Everything in a servo motor's optical encoder is located by this base. Depths run rearward from its seat on the motor; angles run anticlockwise from the right, seen from the rear.
- Motor: register bore 56. Threads for three M3 screws will be drilled to suit, but the base must fit one way only. The cover leaves 79 mm across.
- Spindle bearings: two of 8 x 16 x 5 with a 0.9 washer between, from -2.5 to 8.4. Their outer rings are bonded into the base.
- A coupling, 35 across, turns before -6. Its boss, 10.5 across, reaches on to -2.5.
- Code disc: 40 across, turning at 15 to 16.1.
- Lamp: 4.7 across with a 5.4 flange, 6.1 long, standing at 8, radius 16, 270°. Two wires leave it outward.
- Board: 58 across, underside at 18.1. On a 50 circle it has M2.5 screws at 30, 150 and 240° and 2.5 mm dowels at 0 and 195°.
- About 100 °C. 4,000 a year.

Five posts, a lamp boss and a bearing hub on one plate would be slow to mill. A380 die-casts them together, and only the fits, seats, holes and the lamp's slot are machined.

The plate is 74 across and 3.5 thick. A 4 mm spigot of 55.92 centres it in the motor. The screws lie on a 67 circle at 90, 210 and 320°. The uneven spacing allows one position only, and the heads stay outside the 58 mm board, so the base can be screwed down with the board on.

Both bearings share one 16.03 bore, turned from one side down to a 1 mm lip, so they are in line. The hub round them is 23 across.

The posts taper by 2° to about 6.5 at the top, and are faced together at 18.1. They clear the code disc by about 1.6 mm.

The lamp sits in a 5.5 hole whose floor is at 8. A slot 4 wide leads its wires outward.

CAD program (build123d, mm):

```python
"""Encoder base."""

import math
from build123d import *

STOCK = 0.6
DRAFT, CORE_DRAFT = 1, 2
LEAD = 0.5  # lead-in chamfer
PITCH = {2.5: 0.45, 3: 0.5, 4: 0.7, 5: 0.8, 6: 1, 8: 1.25}
TAP_DRILL = {2.5: 2.05, 3: 2.5, 4: 3.3, 5: 4.2, 6: 5, 8: 6.8}
CLEAR = {2.5: 2.9, 3: 3.4, 4: 4.5, 5: 5.5, 6: 6.6, 8: 9}
DRILL_POINT = 140
FLANGE_T = 18
FRAME_AT, FRAME_L = FLANGE_T, 119
PLATE_AT, PLATE_T = FRAME_AT + FRAME_L, 6
HOUSING_AT = PLATE_AT + PLATE_T
HOUSING_L = 48
PAD_H = 4.5
PAD_AT = HOUSING_AT + HOUSING_L + PAD_H
ENCODER_REGISTER_D = 56
FORK_BOSS_L = 3.5
FORK_T = 4.5
FORK_L = FORK_BOSS_L + FORK_T
CROSS_T = 2.5
CROSS_PLAY = 0.5
FORK_AT = 173.5
CROSS_AT = FORK_AT + FORK_L + CROSS_PLAY
ENCODER_SHAFT_AT = CROSS_AT + CROSS_T + CROSS_PLAY
BASE_D, BASE_T, BASE_SPIGOT_L, BASE_HUB_D, BASE_PCD, BASE_M, BASE_ANGLES = 74, 3.5, 4, 23, 67, 3, (90, 210, 320)  # uneven: it fits one way only
SMALL_BEARING = (8, 16, 5)  # 688
SMALL_WAVE = (15.6, 12.8, 0.2, 0.9)
SMALL_BEARING_AT = ENCODER_SHAFT_AT + FORK_L
SMALL_BEARING_2_AT = SMALL_BEARING_AT + SMALL_BEARING[2] + SMALL_WAVE[3]
SMALL_END_AT = SMALL_BEARING_2_AT + SMALL_BEARING[2]
CODE_T = 1.1
CODE_AT = 210.5
TRACK_R = 16
LAMP_L = 6.1
LAMP_ANGLE, LAMP_AT, LAMP_SEAT_D, LAMP_BOSS_D, LAMP_SLOT_W, LAMP_SLOT_FLOOR = 270, 203.5, 5.5, 9, 4, 2
MASK_GAP = 0.3
MASK_T = 0.5
SENSOR_T = 1.2
BOARD_AT = CODE_AT + CODE_T + MASK_GAP + MASK_T + SENSOR_T
BOARD_PCD = 50
BOARD_M = 2.5
BOARD_ANGLES = (30, 150, 240)
BOARD_POST_D, BOARD_THREAD = 6.5, 6
PIN_ANGLES = (0, 195)
PIN_L = 8
PIN_OUT = 2.5
PIN_TIGHT = 2.48
UP = (Align.CENTER, Align.CENTER, Align.MIN)


def polar(r, angle):
    return (r * math.cos(math.radians(angle)), r * math.sin(math.radians(angle)))


def circle_of(pcd, angles):
    return [polar(pcd / 2, angle) for angle in angles]


def slope(depth, angle):
    return depth * math.tan(math.radians(angle))


def section(points):
    """Half section of a round piece, from (r, z) or (r, z, fillet radius)."""
    with BuildSketch(Plane.XZ) as half:
        Polygon(*[point[:2] for point in points], align=None)
        for r, z, radius in (point for point in points if len(point) == 3):
            fillet(half.vertices().sort_by_distance((r, z, 0))[0], radius)
    return half.sketch


def blind_hole(d, depth):
    """A drilled hole from z = 0 down, with the drill's point."""
    with BuildPart() as hole:
        revolve(section([(0, 0), (d / 2, 0), (d / 2, -depth), (0, -depth - slope(d / 2, 90 - DRILL_POINT / 2))]))
    return hole.part


def drill_depth(m, thread):
    return thread + 2 * PITCH[m]


def tapped_hole(m, thread):
    with BuildPart() as hole:
        add(blind_hole(TAP_DRILL[m], drill_depth(m, thread)))
        Cylinder(m / 2, thread, align=(Align.CENTER, Align.CENTER, Align.MAX))
    return hole.part


def cored_hole(d, depth, draft=DRAFT):
    """A drafted cone from z = 0 up, here for the posts and the lamp boss."""
    with BuildPart() as pin:
        Cone(d / 2, d / 2 - slope(depth, draft), depth, align=UP)
    return pin.part


BASE_HUB_END, BASE_LIP, POST_TOP, LAMP_SEAT = (at - PAD_AT for at in (SMALL_END_AT, SMALL_BEARING_AT, BOARD_AT, LAMP_AT))
BASE_SPIGOT_R, BASE_BORE_R, LAMP_BOSS_TOP = ENCODER_REGISTER_D / 2 - 0.04, SMALL_BEARING[1] / 2 + 0.015, LAMP_SEAT + LAMP_L - 1
BASE_SPIGOT = [(BASE_SPIGOT_R - LEAD, -BASE_SPIGOT_L), (BASE_SPIGOT_R, LEAD - BASE_SPIGOT_L), (BASE_SPIGOT_R, 0)]
BASE_BORE = [(BASE_BORE_R - 1, -BASE_SPIGOT_L), (BASE_BORE_R - 1, BASE_LIP), (BASE_BORE_R, BASE_LIP), (BASE_BORE_R, BASE_HUB_END - 0.3),
             (BASE_BORE_R + 0.3, BASE_HUB_END)]


def encoder_base_casting():
    front, hub_r, ring_r = -BASE_SPIGOT_L - STOCK, BASE_HUB_D / 2, BASE_SPIGOT_R - 3
    bore_r = BASE_BORE_R - STOCK
    with BuildPart() as casting:
        revolve(section([(bore_r - 1.1, front), (hub_r, front), (hub_r + 0.2, 0, 1), (ring_r - 0.2, 0, 1), (ring_r, front), (BASE_SPIGOT_R + STOCK - 0.1, front),
                         (BASE_SPIGOT_R + STOCK + 0.1, -STOCK), (BASE_D / 2, -STOCK), (BASE_D / 2 - 0.15, BASE_T), (hub_r + 0.2, BASE_T, 1), (hub_r, BASE_HUB_END),
                         (bore_r + 0.2, BASE_HUB_END), (bore_r - 0.2, BASE_LIP + STOCK), (bore_r - 1, BASE_LIP + STOCK)]))
        with Locations(*[place + (BASE_T,) for place in circle_of(BOARD_PCD, BOARD_ANGLES + PIN_ANGLES)]):
            add(cored_hole(BOARD_POST_D + 1, POST_TOP + STOCK - BASE_T, CORE_DRAFT))
        with Locations((*polar(TRACK_R, LAMP_ANGLE), BASE_T - 1)):
            add(cored_hole(LAMP_BOSS_D + 1, LAMP_BOSS_TOP - BASE_T + 1, CORE_DRAFT))
    return casting.part


with BuildPart() as base:
    add(encoder_base_casting())
    revolve(section([*BASE_SPIGOT, (BASE_D, 0), (BASE_D, POST_TOP), (BASE_BORE[-1][0], POST_TOP), *BASE_BORE[::-1]]), mode=Mode.INTERSECT)
    with Locations(*circle_of(BASE_PCD, BASE_ANGLES)):
        Hole(CLEAR[BASE_M] / 2)
    with Locations(*[place + (POST_TOP,) for place in circle_of(BOARD_PCD, BOARD_ANGLES)]):
        add(tapped_hole(BOARD_M, BOARD_THREAD), mode=Mode.SUBTRACT)
    with Locations(*[place + (POST_TOP,) for place in circle_of(BOARD_PCD, PIN_ANGLES)]):
        add(blind_hole(PIN_TIGHT, PIN_L - PIN_OUT + 1), mode=Mode.SUBTRACT)
    with PolarLocations(TRACK_R, 1, LAMP_ANGLE):
        with Locations((0, 0, LAMP_SEAT)):
            Cylinder(LAMP_SEAT_D / 2, LAMP_L, align=UP, mode=Mode.SUBTRACT)
    with BuildSketch(Plane.XY.offset(LAMP_SLOT_FLOOR)):  # way out for the lamp's wires
        with PolarLocations(TRACK_R + LAMP_BOSS_D / 2, 1, LAMP_ANGLE):
            SlotCenterToCenter(LAMP_BOSS_D, LAMP_SLOT_W)
    extrude(amount=LAMP_BOSS_TOP, mode=Mode.SUBTRACT)

result = base.part
```
